- Joins a slurry pump's upright discharge pipe to the flat cover below it.
- Datum: the cover's top face, on the pipe's axis. The cover is 12.7 mm stainless 304 with a 95.6 mm hole.
- Pipe: stainless 304, 101.6 mm outside, 3 mm wall, lower end 45 mm above the cover.
- The nearest bolt heads, 15 mm over their corners, stand on a line 78 mm from the axis and need a socket spanner.
- Load: a snagged hose pulls sideways with 3.4 kN, 490 mm above the cover. Inside, 3 bar.
- Slurry with sand and stones flows up through it, so no step may narrow the bore.
- 60 a year. It never has to come off again.

A thin pipe welded straight to the plate would put 3.4 kN × 0.49 m = 1.7 kN m into a ring of 101.6 mm. A wider foot spreads it: at 124 mm, the weld's force per millimetre falls by (124 / 101.6)², a factor of 1.5. The foot still leaves about 8 mm to the bolt heads.

It is turned from hollow bar in stainless 304, like its neighbours, so all three weld together and can be passivated as one.

The base is 18 mm high with a 14 mm wall. From there the outside tapers to 108 mm at a height of 55 mm, where the wall is 3 mm, the same as the pipe's. Stiffness therefore changes gradually and not at one weld.

The pipe drops 10 mm into a 102 mm seat and rests on a shoulder. Below it the bore is 95.6 mm, equal to pipe and cover, so the slurry meets no ledge.

CAD program (CadQuery, mm):

```python
"""Riser foot."""

import cadquery as cq

RISER_D = 101.6
RISER_WALL = 3
RISER_FOOT, RISER_NECK, RISER_SEAT = (124, 18), (108, 55), 45  # a tapered foot leads the hose's pull into the cover: diameter and height of each end
EDGE = 0.5

RISER_BORE = RISER_D - 2 * RISER_WALL

foot_r, foot_top = RISER_FOOT[0] / 2, RISER_FOOT[1]
neck_r, height = RISER_NECK[0] / 2, RISER_NECK[1]
bore_r = RISER_BORE / 2
socket_r = (RISER_D + 0.4) / 2

# (r, z) up the outside, then down the bore
FOOT = [
    (foot_r - EDGE, 0),
    (foot_r, EDGE),
    (foot_r, foot_top),
    (neck_r, height),
    (socket_r + EDGE, height),
    (socket_r, height - EDGE),
    (socket_r, RISER_SEAT),
    (bore_r + EDGE, RISER_SEAT),
    (bore_r, RISER_SEAT - EDGE),
    (bore_r, EDGE),
    (bore_r + EDGE, 0),
]

result = cq.Workplane("XZ").polyline(FOOT).close().revolve(360, (0, 0, 0), (0, 1, 0))
```
